Background: a driverless pallet carrier has a screwed-on floor plate that carries its power supply. This part holds the middle of that plate to the welded steel frame.

Requirements:
- Frame: an upright steel plate, 6.35 mm thick. Its lower edge lies on the floor plate. On one side it may have a notch for the cable, 15 mm high, that begins 11.5 mm from the screw's axis.
- Floor plate: 6.35 mm thick, with a countersunk hole for an M6 x 16 screw from below, 12.7 mm from the face of the upright plate.
- Room: 15 mm to each side of the screw's axis, where a cable passes, and 40 mm above the floor plate.
- Load: 200 N downward, shocks included.
- The floor plate comes off for service.
- Dry indoor use.
- 400 a year.

The part only has to offer a thread beside an upright plate, so a plain block will do. I saw it from 25.4 mm square bar, in S235 because it is welded to the frame and coated with it. Half of 25.4 is 12.7, so with one side flat against the upright plate the thread in the middle meets the floor plate's hole. It also stays inside the 15 mm beside the cable.

The cut length is 25.4 mm too, which makes a cube. The screw reaches 16 - 6.35 = 9.65 mm into it. An M6 thread 14 mm deep takes that with room to spare, and the core hole ends 17 mm up, so the top stays closed. At 200 N the thread is hardly loaded. The size comes from the hole's place and from having a face long enough to weld.

The weld is a 4 mm fillet along the top edge only. Its throat of 2.8 mm over 25.4 mm gives 71 mm², so 200 N puts about 3 N/mm² on it. Up the sides the same bead would reach 12.7 + 4 = 16.7 mm from the axis, 1.7 mm into the cable's room, and at the notch it would find no plate for the lower 15 mm.

The model, in CadQuery:

```python
"""Foot."""

import cadquery as cq

PILLAR = 25.4
PITCH = {3: 0.5, 4: 0.7, 5: 0.8, 6: 1, 8: 1.25, 10: 1.5, 12: 1.75}

m = 6
depth = 14

# Threads are plain, at the major diameter.
result = (
    cq.Workplane("XY")
    .box(PILLAR, PILLAR, PILLAR, centered=(True, True, False))
    .faces("<Z")
    .workplane(origin=(0, 0, 0))
    .cboreHole(m - PITCH[m], m, depth, depth + 3 * PITCH[m])
)
```
